Everything in a sample changer's sliding arm hangs on this backbone.

Datum, in mm: x (toward the tail) and y from the lift screw; z from the rods' axes.

- Two 6 mm rods at y = ±7.5, held at x = 11.5 and 191.5. They slide 125 through a fixed pedestal; only the front one (−y) may guide.
- Reach belt at y = −9.7: motor at (x, z) = (168, 25.5), idler's 3 mm pin at (11, 25.5). It needs tensioning.
- Lift motor, 20 across, face up at z = 15.5.
- 3 mm guide rods at (x, y) = (6.8, 11.2) and (−6.5, −10.5). The lift carriage moves between faces at z = 18 and 67.
- Flat cable, rolling under a face at z = 26, x = 47.5 to 113.5.
- Covers: 30 wide inside; screws at (x, z) = (189.5, 15), (36.5, 26), (14.5, 54.5).
- Two slotted home sensors, 5 thick, screwed on from the rear: reach at (x, z) = (24.5, 20.5), seat at y = −1.5, fork down; lift at (16, 62), seat at y = −2.5, fork toward the nose.
- Circuit board, its front face at y = 0.5: screws at (x, z) = (117.5, 17.2) and (143, 23.3).
- Gripper's sensor lead, 1.2 thick, crossing to the rear at (x, z) = (17.5, 37).

Loads: a hand, 30 N down at the lift screw; belt pull, 14 N. Both motors run warm. 3,000 yearly.

Two warm motors and several close fits call for a stiff plastic that keeps its size, so the chassis is moulded in PBT with 30% glass.

An upright web, 3 mm thick, runs the arm's length, and shelves and rod supports stand out from both its faces. The mould parts in the middle of the web, so most of this pulls straight out.

The front rod sits in 6.03 mm holes. The rear one lies in slots that let it float 0.4 mm each way, so an error in the rods' spacing cannot jam the slide. The nose support's middle is 13.5 mm from the lift screw, so the hand bends the web there with only 30 × 13.5 = 405 N mm.

The reach motor's slots give 1.5 mm each way to tension the belt. The guide rods are pressed into 2.97 mm seats below and slip into 3.03 mm holes above. These fits are drilled or reamed in a jig after moulding, so that they line up. The 2.5 mm shelf and top plate also stop the carriage.

The model, in FreeCAD:

```python
"""Chassis. Here the lift screw stands at x = -67.5, y = 0, and the rods' axes lie at z = 103."""

import FreeCAD as App
import Part
from FreeCAD import Vector
from math import cos, radians, sin, tan

UP = Vector(0, 0, 1)
DOWN = Vector(0, 0, -1)
REAR = Vector(0, 1, 0)
LEFT = Vector(-1, 0, 0)
RIGHT = Vector(1, 0, 0)
SHUT_OFF = 3


def polar(r, *angles):
    return [(r * cos(radians(a)), r * sin(radians(a))) for a in angles]


SENSOR_W = 9
SENSOR_T = 5
COVER_SCREWS = [(122, 118), (-31, 129), (-53, 157.5)]
REACH_MOTOR = (100.5, 128.5)
ROD_D = 6
ROD_Y = 7.5
ROD_Z = 103
ROD_FLOAT = 0.4
LUG_TOP = 108.5
RODS = [(-ROD_Y, ROD_Z), (ROD_Y, ROD_Z)]
SUPPORT_X = (-56, 124)
SUPPORT_T = 4
WEB_FRONT = -5.5
WEB_REAR = -2.5
WEB_MID = -4
IDLER = (REACH_MOTOR[0] - 157, REACH_MOTOR[1])
EARS = polar(21.9, 35, 215)  # round NEMA 14
EAR_SCREWS, EAR_SEAT, TENSION = [(REACH_MOTOR[0] + x, REACH_MOTOR[1] + z) for x, z in EARS], WEB_FRONT + 1.3, 1.5
REACH_FLAG_Y = 3
REACH_SENSOR = (-43, 123.5)
LIFT_SENSOR = (-51.5, 165)
ROOF_X = (-20, 46)
ROOF_Z = 129
LINK_Y = 0.5
LINK_SCREWS = [(50, 120.2), (75.5, 126.3)]
LIFT_X = -67.5
LEAD_D = 4
STROKE = 40
CARRIAGE_TOP = 170
CARRIAGE_H = 9
SLEEVE_L = 19.5
SHELF_T = 2.5
LEAD_NOTCH = (-50, 140)
SHELF_Z, GUIDE_LOW = CARRIAGE_TOP - CARRIAGE_H - STROKE - SHELF_T, CARRIAGE_TOP - SLEEVE_L - STROKE - SHELF_T
GUIDE_D = 3
GUIDES = [(6.8, 11.2), (-6.5, -10.5)]
GUIDE_RODS = [(LIFT_X + x, y) for x, y in GUIDES]
LIFT_CAN, LIFT_EARS, LIFT_BOSS = 20, polar(12.5, 120, 300), 6  # can motor
LIFT_SCREWS = [(LIFT_X + x, y) for x, y in LIFT_EARS]
SENSOR_LEAD = 1.2
PILOT = 1.8
SENSOR_SEATS = [App.Placement(Vector(REACH_SENSOR[0], REACH_FLAG_Y - SENSOR_W / 2, REACH_SENSOR[1]), App.Rotation(DOWN, LEFT, REAR)),
                App.Placement(Vector(LIFT_SENSOR[0], WEB_REAR, LIFT_SENSOR[1]), App.Rotation(LEFT, UP, REAR))]


def prism(points, way):
    return Part.Face(Part.makePolygon(points + points[:1])).extrude(way)


def block(x0, x1, z0, z1, start, end, draft=0.5):
    """A block from y = start to y = end; the sides lean in by draft."""
    lean = abs(end - start) * tan(radians(draft))
    if end > start:
        return Part.makeWedge(x0, start, z0, z0 + lean, x0 + lean, x1, end, z1, z1 - lean, x1 - lean)
    return Part.makeWedge(x0 + lean, end, z0 + lean, z0, x0, x1 - lean, start, z1 - lean, z1, x1)


def boss(spot, d, start, end, draft=1):
    """A round boss from y = start to y = end; its side leans in by draft."""
    h = abs(end - start)
    way = REAR if end > start else REAR * -1
    return Part.makeCone(d / 2, d / 2 - h * tan(radians(draft)), h, Vector(spot[0], start, spot[1]), way)


def slot(centre, across, way, d, travel):
    """A slot that lets a round of size d travel both ways across, extruded along way."""
    out = across * (d / 2)
    side = way.cross(across).normalize() * (d / 2)
    a, b = centre - across * travel, centre + across * travel
    wire = Part.Wire([Part.Arc(a + side, a - out, a - side).toShape(),
                      Part.makeLine(a - side, b - side),
                      Part.Arc(b - side, b + out, b + side).toShape(),
                      Part.makeLine(b + side, a + side)])
    return Part.Face(wire).extrude(way)


def drills(holes):
    """Cylinders for holes (mouth, direction, size, depth)."""
    return [Part.makeCylinder(d / 2, depth, Vector(*at), along) for at, along, d, depth in holes]


def cradle(seat, base):
    """A pad with two cheeks that keep a sensor from turning on its screw, and the screw's pilot hole."""
    pad = Part.makeBox(5.7, 7.6, base + 2.5, Vector(-2.3, -3.8, -base))
    pad = pad.cut(Part.makeBox(7.7, SENSOR_T, 3.5, Vector(-3.3, -SENSOR_T / 2, 0)))
    pilot = Part.makeCylinder(PILOT / 2, 8, Vector(0, 0, -5.5))
    return pad.transformed(seat.toMatrix()), pilot.transformed(seat.toMatrix())


GUIDE_FOOT = (GUIDE_RODS[0][0] - 3, SUPPORT_X[0] - 0.5, GUIDE_LOW, GUIDE_LOW + SHELF_T)
GUIDE_FOOT_Y = GUIDE_RODS[0][1] - 3


def rod_slot(start, end):
    """The rear rod floats sideways, so that only the front one guides."""
    return slot(Vector(start, *RODS[1]), REAR, Vector(end - start, 0, 0), ROD_D + 0.05, ROD_FLOAT)


def chassis_moulding():
    nose, tail = SUPPORT_X
    low, top = ROD_Z - ROD_D / 2 - 1.6, (CARRIAGE_TOP, CARRIAGE_TOP + SHELF_T)
    through = Vector(0, WEB_REAR - WEB_FRONT, 0)

    web = [(nose + 1, 112.5), (123, 112.5), (123, 146), (80, 146), (77, 136), (-44, 136), (-49.5, CARRIAGE_TOP + 2), (-61, CARRIAGE_TOP + 2), (-61, SHELF_Z + 0.5), (nose + 1, SHELF_Z + 0.5)]
    solids = [prism([Vector(x, WEB_FRONT, z) for x, z in web], through)]
    supports = [(nose, nose + SUPPORT_T, low, 113), (tail - SUPPORT_T, tail, low, 113), (tail - 10, tail, LUG_TOP + 2, 113)]
    shelf, short_shelf = ((LIFT_X - 10.2, x, SHELF_Z, SHELF_Z + SHELF_T) for x in (nose + 1, LIFT_X + 3.4))
    post = (nose, nose + SUPPORT_T, 112, SHELF_Z + SHELF_T)
    for frames, y in ((supports + [shelf, post], -13.8), ([post], 2), ([shelf], 7), (supports + [short_shelf], 13.8)):
        solids += [block(*frame, WEB_MID, y) for frame in frames]
    solids.append(block(GUIDE_FOOT[0], nose + 1, *GUIDE_FOOT[2:], GUIDE_FOOT_Y, 14.3))
    flare, (under, over) = (GUIDE_FOOT_Y - WEB_MID) * tan(radians(SHUT_OFF)), GUIDE_FOOT[2:]
    gusset = [(GUIDE_FOOT_Y, under), (GUIDE_FOOT_Y, over), (WEB_MID, over + flare), (WEB_MID, under - flare)]
    solids.append(prism([Vector(GUIDE_FOOT[1], y, z) for y, z in gusset], Vector(nose + 1 - GUIDE_FOOT[1], 0, 0)))
    cuts = [Part.makeCylinder(LIFT_CAN / 2 + 0.2, SHELF_T, Vector(LIFT_X, 0, GUIDE_LOW))]
    for x0, x1, y in ((LIFT_X - 9.3, -51.5, WEB_FRONT), (LIFT_X - 9.3, LIFT_X, -13.8), (LIFT_X - 9.3, -51.5, 3), (LIFT_X - 3.5, -51.5, 14.2)):
        solids.append(block(x0, x1, *top, WEB_MID, y))
    solids.append(block(*ROOF_X, ROOF_Z, ROOF_Z + 1.9, WEB_REAR, 14.2))  # the flat cable lies under it, all other leads above
    solids.append(boss(IDLER, 6.4, WEB_REAR, 0))
    solids += [boss(spot, 5, WEB_REAR, LINK_Y) for spot in LINK_SCREWS]
    solids.append(boss(LIFT_SENSOR, 5, WEB_FRONT, WEB_FRONT - 2.5))
    for seat, base in zip(SENSOR_SEATS, (1.5, 0.5)):
        pad, pilot = cradle(seat, base)
        solids.append(pad)
        cuts.append(pilot)

    for spots, d in ((LINK_SCREWS, PILOT), (COVER_SCREWS, 3.2)):
        cuts += drills([((x, -9, z), REAR, d, 14) for x, z in spots])
    for (x, z), d in [(REACH_MOTOR, 16.2)] + [(p, 3.2) for p in EAR_SCREWS]:
        cuts.append(slot(Vector(x, WEB_FRONT, z), RIGHT, through, d, TENSION))  # to tension the belt
    cuts.append(slot(Vector(LEAD_NOTCH[0] + 4, WEB_FRONT, LEAD_NOTCH[1]), RIGHT, through, SENSOR_LEAD, 4))
    for x, z in EAR_SCREWS:
        seat = Part.makeBox(9.2, EAR_SEAT - WEB_FRONT, 11, Vector(x - 4.6, WEB_FRONT, z - 5.5))
        cuts.append(seat.makeFillet(1, [e for e in seat.Edges if e.BoundBox.YLength > 1]))
    cuts.append(rod_slot(nose - 0.2, tail + 0.2))

    return solids[0].multiFuse(solids[1:]).removeSplitter().cut(cuts)


CHASSIS_HOLES = ([((x, *RODS[0]), way, ROD_D + 0.03, SUPPORT_T) for x, way in zip(SUPPORT_X, (RIGHT, LEFT))]
                 + [((*p, CARRIAGE_TOP + SHELF_T), DOWN, d, SHELF_T) for p, d in (((LIFT_X, 0), LEAD_D + 0.5), *[(p, GUIDE_D + 0.03) for p in GUIDE_RODS])]
                 + [((*p, z), UP, GUIDE_D - 0.03, SHELF_T) for p, z in zip(GUIDE_RODS, (GUIDE_LOW, SHELF_Z))]
                 + [((*p, SHELF_Z), UP, d, SHELF_T) for p, d in (((LIFT_X, 0), LIFT_BOSS + 0.1), *[(p, 2.2) for p in LIFT_SCREWS])]
                 + [((IDLER[0], WEB_FRONT, IDLER[1]), REAR, 3, -WEB_FRONT)])

result = chassis_moulding().cut(drills(CHASSIS_HOLES)).removeSplitter()
Part.show(result)
```
